When a window cleaning robot runs along a window frame, a free-turning roller at each corner must touch first and keep both housing and pad from rubbing. Its axis stands upright on the glass, 112 mm from the robot's centre lines, where the housing's sides are at 120.7 and the pad's at 120, and pad and carrier keep 12 clear round the axis; with heights from the glass, it turns on a nylon (PA6) journal 9 across, between a flange 13 across at 4.9 to 6.1 and the housing's floor at 12.5. It works wet and without grease, the tracks can push it against the frame with 60 N on dry glass, and 200,000 go into a year's production.

At 10.5 mm radius the roller reaches 122.5 mm, which is 1.8 mm beyond the housing and 2.5 mm beyond the pad, and it still clears the pad's notch by 1.5 mm.

I mould it in acetal, which slides on a nylon journal without grease. The hub is 5.95 mm long, so 60 N gives 60 / (9 x 5.95) = 1.1 MPa. It has 0.12 mm of play round the journal and 0.45 mm along it, so grit doesn't jam it.

A solid roller would sink as it cools, so hub and rim are separate walls of about 1.6 mm, joined by a web at the top. The open side faces the glass, and the flange sits inside it. The rim reaches down past the flange to 4 mm from the glass, so low frames meet the roller too. Its outside tapers by only 0.1 mm, enough to leave the mould and still roll true along the frame.

CAD program (CadQuery, mm):

```python
"""Corner roller."""

import cadquery as cq

OVERALL = 245
CORNER, ROLLER_Z, ROLLER_H = 112, 4, 8.2
ROLLER_D = OVERALL - 2 * CORNER
JOURNAL_D = 9
JOURNAL_Z = 6.1


def turned(*profile):
    """Revolves a half section of (radius, z) points about z."""
    return cq.Workplane("XZ").polyline(profile).close().revolve(360, (0, 0), (0, 1))


r, bore, top = ROLLER_D / 2, JOURNAL_D / 2 + 0.12, ROLLER_Z + ROLLER_H
roller = turned((bore + 0.08, JOURNAL_Z + 0.15), (bore, top), (r - 0.4, top), (r - 0.1, top - 0.3), (r, ROLLER_Z), (r - 1.5, ROLLER_Z), (r - 1.7, top - 1.6),
                (bore + 1.65, top - 1.6), (bore + 1.55, JOURNAL_Z + 0.15))

result = roller
```
